Design a servo's output gear and shaft in one. Heights start at the lower bearing's underside.

- Lower bearing 6 x 13 x 3.5 mm: its outer ring sits in your part, its bore on a fixed post.
- Upper bearing: bore 6 mm, 9.4 to 12.4. O-ring 5.8 x 0.8 centred at 13.1 in a gland 7.25 mm across, pushed on over the shaft's end.
- Driver: 13 teeth, module 0.4, shift +0.35, at 11 mm, reduction 42:13, teeth from 1.8 to 6.7. A wheel on that axis passes 3.45 mm from yours, from 6.7 to 9.0.
- Sensor blade 1.3 x 2.5 mm, 3.5 to 5.1, turned without play. At neutral its 2.5 mm lie along the line to the driver.
- Fixed stops from 6.7 up, outside 6.2 mm radius, stand 94 degrees either side of neutral for a 2.4 mm wide lug. At neutral the lug points away from the driver.
- Arm: 25-tooth spline, 5.9 mm over 5.4 mm root, M3 thread, end at 18.2.

Stall is 2.26 N m with 100 N sideways at the end. Water reaches the shaft. 20,000 a year.

Spline, lug and sensor slot would each need their own cut from bar. At 20,000 a year a metal-injection-moulded blank brings all three. Stainless 420 resists the water at the shaft and can be hardened for the teeth, which are hobbed.

The wheel has 42 teeth, 4.4 mm wide. A skirt below it, 15 mm across, lets the bearing sit partly inside the teeth and saves height. Its seat is ground to 12.99 mm, with a groove for the wheel to run out.

The hub is 6.6 mm across, which leaves 0.15 mm beside the passing wheel, and forms the upper bearing's shoulder. The journal is 5.995 mm. At the spline's root, with the M3 thread inside, stall gives 81 MPa in torsion.

Two 20-degree ramps, one on the spline's end and one up to the journal, lift the O-ring on without cutting it. In the slot, four small ribs bite 0.04 mm each into the sensor's blade. The lug is 2.7 mm high and reaches 7.7 mm radius.

The part in build123d (millimetres):

```python
"""Output gear, drawn from the lower bearing's underside. The constants that end in _Z count from 2.9 below it."""

import math
from build123d import *

DRAFT = 0.6
STAGES = [
    (0.3, 10, 47),  # module, pinion's teeth, wheel's teeth; this gear is the wheel of the last row
    (0.3, 12, 49),
    (0.3, 12, 49),
    (0.4, 13, 42),
]
SHIFT = 0.35  # plus on pinions, minus on wheels
THINNING = [0.03, 0.022, 0.014, 0.014]  # off each tooth of a stage: its centres may close by 0.08, 0.06, 0.04 and 0.04, and by the pins' play too
END_FLOAT, GEAR_GAP = 0.15, 0.4  # how far a gear can rise; the gap between two that overlap
WHEEL_1_Z, WHEEL_1_W, WHEEL_2_W, OUTPUT_W, WHEEL_3_W = 1.3, 1.2, 1.4, 4.4, 2.3
WHEEL_2_Z = WHEEL_1_Z + WHEEL_1_W + GEAR_GAP
PINION_3_Z = WHEEL_2_Z + WHEEL_2_W + GEAR_GAP
OUTPUT_WHEEL_Z = PINION_3_Z + 0.1
WHEEL_3_Z = OUTPUT_WHEEL_Z + OUTPUT_W + GEAR_GAP
UPPER_BEARING_Z = WHEEL_3_Z + WHEEL_3_W + GEAR_GAP
OUTPUT_Z = WHEEL_2_Z
OUTPUT_L = 18.2
SKIRT_D, SKIRT_H = 15, OUTPUT_WHEEL_Z - OUTPUT_Z
HUB_D, HUB_FILLET, HUB_TOP = 6.6, 0.5, UPPER_BEARING_Z - END_FLOAT - OUTPUT_Z
JOURNAL_D = 5.995
SPLINE_D, SPLINE_ROOT_D, SPLINE_LAND, SPLINE_TEETH, SPLINE_L = 5.9, 5.4, 0.1, 25, 3.8  # the 25T servo standard: a shallow vee serration, with an M3 centre thread; the length is that of its full depth
SPLINE_CHAMFER = 0.4
RING_LEAD, RING_LEAD_R = 20, 0.5  # degrees and edge radius of the shaft O-ring's lead-ins, ISO 3601-2: one on the teeth's ends, one from their roots up to the journal
RING_LEAD_D = 5.6  # where the first begins: under the 5.65 that the ring's bore has in its gland
RING_SLOPE = math.tan(math.radians(RING_LEAD))
JOURNAL_TOP = OUTPUT_L - SPLINE_L - (JOURNAL_D - SPLINE_ROOT_D) / 2 / RING_SLOPE  # 0.5 over the middle of the ring
CENTRE_THREAD, CENTRE_THREAD_L, CENTRE_DRILL, CENTRE_DRILL_L = 3, 6.5, 2.5, 8.5
RELIEF_D, RELIEF_H = 10.6, 0.2  # over the lower bearing, so that the shoulder meets its outer ring only
RUN_OUT_D, RUN_OUT_W = 13.2, 0.5  # a groove at the lower bearing's shoulder, for the grinding wheel
SLOT_W, SLOT_L, SLOT_H = 1.45, 3.6, 1.6  # drives the potentiometer
SLOT_RIB_X, SLOT_RIB_R, SLOT_RIB_BITE = 0.7, 0.3, 0.04  # four ribs bite into its plastic blade, so that it has no play
STOP_R, STOP_W, STOP_H = 7.7, 2.4, 2.7  # a lug on the wheel's upper face
LOWER_BEARING = (6, 13, 3.5)  # 618/6, static rating 440 N
LOWER_SEAT = 12.99
SEAT_LEAD = 0.2
POT_BLADE_T = 1.3
UP = (Align.CENTER, Align.CENTER, Align.MIN)
DOWN = (Align.CENTER, Align.CENTER, Align.MAX)


def level(z, down=False):
    return Plane((0, 0, z), x_dir=(1, 0, 0), z_dir=(0, 0, -1 if down else 1))


def polar(r, degrees):
    return r * math.cos(math.radians(degrees)), r * math.sin(math.radians(degrees))


def tip_d(module, count, shift):
    return module * (count + 2 + 2 * shift)


def flank(stage, count, shift, tip=None, grow=0.0):
    """Radius and half angle of an involute tooth: at the root, at three places on the flank, the last its tip."""
    module = STAGES[stage][0]
    pitch, pressure = module * count / 2, math.radians(20)
    base = pitch * math.cos(pressure)
    root, top = pitch + module * (shift - 1.25) + grow, (tip or tip_d(module, count, shift)) / 2 + grow
    thick = module * (math.pi / 2 + 2 * shift * math.tan(pressure)) - THINNING[stage] + 2 * grow

    def half(r):
        roll = math.acos(min(base / r, 1))
        return math.degrees(thick / (2 * pitch) + math.tan(pressure) - pressure - math.tan(roll) + roll)

    foot = max(root, base)
    return [(r, half(r)) for r in (root, foot, foot + 0.4 * (top - foot), top)]


def spline_flank(grow=0.0):
    """Radius and half angle of a tooth of the serration, at its root and at its tip; grow moves every face outward."""
    root, top, widen = SPLINE_ROOT_D / 2 + grow, SPLINE_D / 2 + grow, grow * math.tan(math.radians(22.5))
    return [(root, 180 / SPLINE_TEETH - math.degrees((SPLINE_LAND / 2 - widen) / root)), (top, math.degrees((SPLINE_LAND / 2 + widen) / top))]


def teeth(plane, count, half):
    """A toothed outline from one flank, straight or curved, with a tooth on +x."""
    root, foot, top, step = half[0], half[1], half[-1], 360 / count
    with BuildLine() as tooth:
        for side in (-1, 1):
            points = [polar(r, side * a) for r, a in half]
            if foot[0] > root[0]:
                Line(*points[:2])
            if len(points) > 2:
                ThreePointArc(*points[1:])
        CenterArc((0, 0), top[0], -top[1], 2 * top[1])
        CenterArc((0, 0), root[0], root[1], step - 2 * root[1])
    outline = Face(Wire([edge.rotate(Axis.Z, k * step) for k in range(count) for edge in tooth.edges()]))
    return plane * (outline if outline.normal_at().Z > 0 else -outline)


def wheel_teeth(plane, stage):
    count = STAGES[stage][2]
    return teeth(plane, count, flank(stage, count, -SHIFT))


def spline(plane, grow=0.0):
    return teeth(plane, SPLINE_TEETH, spline_flank(grow))


def half_section(*points):
    """An outline of (radius, z) points, to revolve about z."""
    with BuildSketch(Plane.XZ) as outline:
        Polygon(*points, align=None)
    return outline.sketch


def drive_slot(plane):
    with BuildSketch(plane) as slot:
        SlotOverall(SLOT_L, SLOT_W)
        with GridLocations(2 * SLOT_RIB_X, POT_BLADE_T + 2 * (SLOT_RIB_R - SLOT_RIB_BITE), 2, 2):
            Circle(SLOT_RIB_R, mode=Mode.SUBTRACT)
    return slot.sketch


def stop_lug(plane):
    with BuildSketch(plane) as lug:
        Rectangle(STOP_R, STOP_W, align=(Align.MAX, Align.CENTER))
        Circle(STOP_R, mode=Mode.INTERSECT)
    return lug.sketch


def bearing_recess(seat_r):
    """Half section of the lower bearing's seat: lead-in, shoulder and relief."""
    shoulder, floor, mouth = LOWER_BEARING[2], LOWER_BEARING[2] + RELIEF_H, LOWER_SEAT / 2 + SEAT_LEAD
    return half_section((0, 0), (mouth, 0), (seat_r, mouth - seat_r), (seat_r, shoulder), (RELIEF_D / 2, shoulder), (RELIEF_D / 2, floor), (0, floor))


def spline_nose():
    """Half section of what comes off the spline's end: a chamfer, then the O-ring's lead-in."""
    face, knee, past = SPLINE_D / 2 - SPLINE_CHAMFER, RING_LEAD_D / 2, SPLINE_D / 2 + 0.1
    knee_z = OUTPUT_L - (knee - face)
    return half_section((face, OUTPUT_L), (knee, knee_z), (past, knee_z - (past - knee) / RING_SLOPE), (past, OUTPUT_L))


def journal_ramp(r):
    """(radius, z) on the cone in which the spline's flutes run out, and which lifts the O-ring on to the journal."""
    return r, JOURNAL_TOP + (JOURNAL_D / 2 - r) / RING_SLOPE


wheel_top, ramp_end = SKIRT_H + OUTPUT_W, journal_ramp(SPLINE_ROOT_D / 2 - 0.1)
with BuildPart() as gear:
    Cylinder(SKIRT_D / 2, SKIRT_H, align=UP)
    extrude(wheel_teeth(level(SKIRT_H), 3), OUTPUT_W)
    revolve(half_section((0, wheel_top), (HUB_D / 2, wheel_top), (HUB_D / 2, HUB_TOP), (JOURNAL_D / 2, HUB_TOP), (JOURNAL_D / 2, JOURNAL_TOP), ramp_end, (0, ramp_end[1])))
    fillet(gear.edges().filter_by(GeomType.CIRCLE).filter_by(lambda e: abs(e.radius - HUB_D / 2) < 1e-6).sort_by(Axis.Z)[0], HUB_FILLET)
    fillet(gear.edges().filter_by_position(Axis.Z, JOURNAL_TOP - 0.01, JOURNAL_TOP + 0.01), RING_LEAD_R)
    extrude(spline(level(JOURNAL_TOP)), OUTPUT_L - JOURNAL_TOP)
    revolve(spline_nose(), mode=Mode.SUBTRACT)
    extrude(stop_lug(level(wheel_top)), STOP_H, taper=DRAFT)
    drill_end = OUTPUT_L - CENTRE_DRILL_L
    revolve(half_section((0, OUTPUT_L), (0, drill_end - CENTRE_DRILL / 2 / math.tan(math.radians(59))), (CENTRE_DRILL / 2, drill_end),
                         (CENTRE_DRILL / 2, OUTPUT_L - CENTRE_THREAD_L), (CENTRE_THREAD / 2, OUTPUT_L - CENTRE_THREAD_L),
                         (CENTRE_THREAD / 2, OUTPUT_L - 0.2), (CENTRE_THREAD / 2 + 0.2, OUTPUT_L)), mode=Mode.SUBTRACT)
    # seat of the lower bearing, and the potentiometer's slot
    revolve(bearing_recess(LOWER_SEAT / 2), mode=Mode.SUBTRACT)
    with Locations((0, 0, LOWER_BEARING[2])):
        Cylinder(RUN_OUT_D / 2, RUN_OUT_W, align=DOWN, mode=Mode.SUBTRACT)
    extrude(drive_slot(level(LOWER_BEARING[2] + RELIEF_H)), SLOT_H, mode=Mode.SUBTRACT)

result = gear.part
```
